In a robotic lawn mower this piece holds the blade motor and slides 30 mm down from its top position to set the cutting height; sizes are from the motor's axis and, in the top position, from the ground. The motor, 42 mm across, stands with its face at 69.5 mm, with a 16 mm boss and four M3 threads on a 28 mm circle, and the housing guides the piece in a 56.2 mm bore from 88 to 131 mm high, with a rubber wiper ring just below the bore and a slot 4.6 mm wide at its foot in the front; 46 mm ahead turns an acetal spindle, thread 18 x 5 with a 13 mm root, under whose flange at 150 mm the piece stops, and a 24 mm washer at 108 mm ends the way down. A blade shield with three 3.3 mm holes at 24.6 mm radius hangs below at 66.5 mm; the cutter weighs 0.7 kg, wet grass surrounds its lower end while the housing above must stay dry, and 50,000 are needed a year.

The piece must slide freely in a close bore and still seal, so its barrel is a plain 56 mm cylinder without draft, 0.2 mm smaller than the guide. Two mould jaws form it. Glass-filled PBT hardly takes up water; a glass-filled polyamide could grow by about those 0.2 mm and jam.

The barrel runs from 66.5 to 161 mm. Lowered by 30 mm, its top is level with the guide's, so the full 43 mm of guide bears at every height.

The 3 mm floor takes the motor's boss and screws, and an O-ring groove round them all keeps water below. Three bosses take the shield's screws.

A web, 4 to 4.6 mm thick, carries the nut and runs in the housing's slot, which stops the cup from turning. The nut has two opposite pieces of thread, 80 degrees each, instead of full turns: the mould halves can form them from above and below without an unscrewing core.

CAD program (CadQuery, mm):

```python
"""Motor cup. Slides in the tub's guide, keyed by the web that carries its nut."""

import math
import cadquery as cq

WALL = 3  # housings
DRAFT = 1  # degrees
BORE_DRAFT = 0.6  # in bores and on ribs
ST29 = (6.2, 2.3, 3.3)
M3_CLEAR = 3.4
TUB_FLOOR = 88
DIAL_X = -168
LEAD, THREAD_D, ROOT_D, LIFT = 5, 18, 13, 30
NUT_TOP = 150
NUT_H = 12
NUT_D = 24
END_WASHER = (13, 24, 2.5)
END_Z = NUT_TOP - NUT_H - LIFT
DISC_X = -122
BLADE_PCD = 28
CUP_D, CUP_Z, CUP_TOP, CUP_SCREW_R, CUP_SCREW_ANGLES, KEY_W = 56, 66.5, 161, 24.6, (0, 120, 240), 4
CUP_PILOT = 2.45  # for the shield's screws; the cup is of filled PBT, which doesn't swell in its guide
MOTOR_RING = (34, 2)
MOTOR_GROOVE = (2.7, 1.5)


def tan(degrees):
    return math.tan(math.radians(degrees))


def polar(radius, degrees):
    return radius * math.cos(math.radians(degrees)), radius * math.sin(math.radians(degrees))


def peg(d, z0, z1, at=(0, 0), draft=DRAFT):
    """A round extrusion that has its diameter at z0 and narrows toward z1; a negative draft widens it."""
    height = abs(z1 - z0)
    cone = cq.Solid.makeCone(
        d / 2, d / 2 - height * tan(draft), height, cq.Vector(at[0], at[1], z0), cq.Vector(0, 0, z1 - z0)
    )
    return cq.Workplane(obj=cone)


THREAD_FOOT = END_Z + 2
NUT_X, WEB_TOP, NUT_LUG = DIAL_X - DISC_X, NUT_TOP - 1, 80  # NUT_LUG: degrees of thread in each half of the nut


def helical(section, z, turns, start=0):
    """A section (radius, height) swept along the spindle's lead, from height z at angle start."""
    path = cq.Wire.makeHelix(LEAD, LEAD * turns, THREAD_D / 2, cq.Vector(0, 0, z))
    return (
        cq.Workplane("XZ")
        .polyline([(r, z + h) for r, h in section])
        .close()
        .sweep(path, isFrenet=True)
        .rotate((0, 0, 0), (0, 0, 1), start)
    )


def tooth(root, crest, play=0):
    """A 30 degree thread section between two radii; it is half a lead wide on the pitch line."""
    pitch = (THREAD_D + ROOT_D) / 4
    half = lambda r: LEAD / 4 - play + (r - pitch) * tan(15) * math.copysign(1, root - crest)
    return [(root, -half(root)), (crest, -half(crest)), (crest, half(crest)), (root, half(root))]


def nut_lugs():
    """(angle, height) of the middle of the two pieces of thread in the nut: each lies in the spindle's groove."""
    level = THREAD_FOOT + LEAD * (int((NUT_TOP - NUT_H / 2 - THREAD_FOOT) / LEAD) + 0.5)
    return [(angle, level + LEAD * angle / 360) for angle in (-90, 90)]


def cup_screws():
    return [polar(CUP_SCREW_R, angle) for angle in CUP_SCREW_ANGLES]


nut = (NUT_X, 0)

# cup, nut and the web between them
cup = (
    cq.Workplane("XY", origin=(0, 0, CUP_Z))
    .circle(CUP_D / 2)
    .extrude(CUP_TOP - CUP_Z)
    .faces("<Z")
    .edges()
    .chamfer(1)
)
nut_rim = cq.Workplane("XY", origin=(NUT_X, 0, WEB_TOP)).circle((NUT_D + 0.6) / 2).extrude(NUT_TOP - WEB_TOP)

web_x0, web_x1 = NUT_X + NUT_D / 2 - 0.8, 1.5 - CUP_D / 2
web_length, web_width = web_x1 - web_x0, KEY_W + 0.6
web_height = WEB_TOP - (TUB_FLOOR + WALL + LIFT + 1)
narrowing = 2 * web_height * tan(BORE_DRAFT)
web = (
    cq.Workplane("XY", origin=((web_x0 + web_x1) / 2, 0, WEB_TOP - web_height))
    .rect(web_length - narrowing, web_width - narrowing)
    .workplane(offset=web_height)
    .rect(web_length, web_width)
    .loft(ruled=True)
)
cup = cup.union(peg(NUT_D + 0.6, WEB_TOP, NUT_TOP - NUT_H, nut)).union(nut_rim).union(web)

# bores of the cup and the nut, and room for the end washer
nut_bore = cq.Workplane("XY", origin=(NUT_X, 0, NUT_TOP - NUT_H)).circle((THREAD_D + 0.5) / 2).extrude(NUT_H)
cup = (
    cup.cut(peg(CUP_D - 4.4, CUP_TOP, CUP_Z + WALL, draft=BORE_DRAFT))
    .cut(nut_bore)
    .cut(peg(END_WASHER[1] + 1.5, NUT_TOP - NUT_H, END_Z, nut, -BORE_DRAFT))
)

# the O-ring lies round the motor's boss and screws
groove_r = sum(MOTOR_RING) / 2 + 0.3
groove = (
    cq.Workplane("XY", origin=(0, 0, CUP_Z + WALL - MOTOR_GROOVE[1]))
    .circle(groove_r + MOTOR_GROOVE[0] / 2)
    .circle(groove_r - MOTOR_GROOVE[0] / 2)
    .extrude(2 * MOTOR_GROOVE[1])
)
cup = cup.cut(groove)

# bosses for the shield's screws
for at in cup_screws():
    cup = cup.union(peg(ST29[0], CUP_Z + 11, CUP_Z + 2, at, -BORE_DRAFT))
    cup = cup.cut(peg(CUP_PILOT, CUP_Z, CUP_Z + 8.6, at, BORE_DRAFT))

# motor's boss and screws
floor = cq.Workplane("XY", origin=(0, 0, CUP_Z))
cup = cup.cut(floor.circle(16.2 / 2).extrude(WALL))
cup = cup.cut(
    cq.Workplane("XY", origin=(0, 0, CUP_Z))
    .polarArray(BLADE_PCD / 2, 45, 360, 4)
    .circle(M3_CLEAR / 2)
    .extrude(WALL)
)

# thread in the nut
for angle, z in nut_lugs():
    lug = helical(
        tooth(THREAD_D / 2 + 1, ROOT_D / 2 + 0.25, 0.12),
        z - LEAD * NUT_LUG / 720,
        NUT_LUG / 360,
        angle - NUT_LUG / 2,
    )
    cup = cup.union(lug.translate((NUT_X, 0, 0)))

result = cup
```
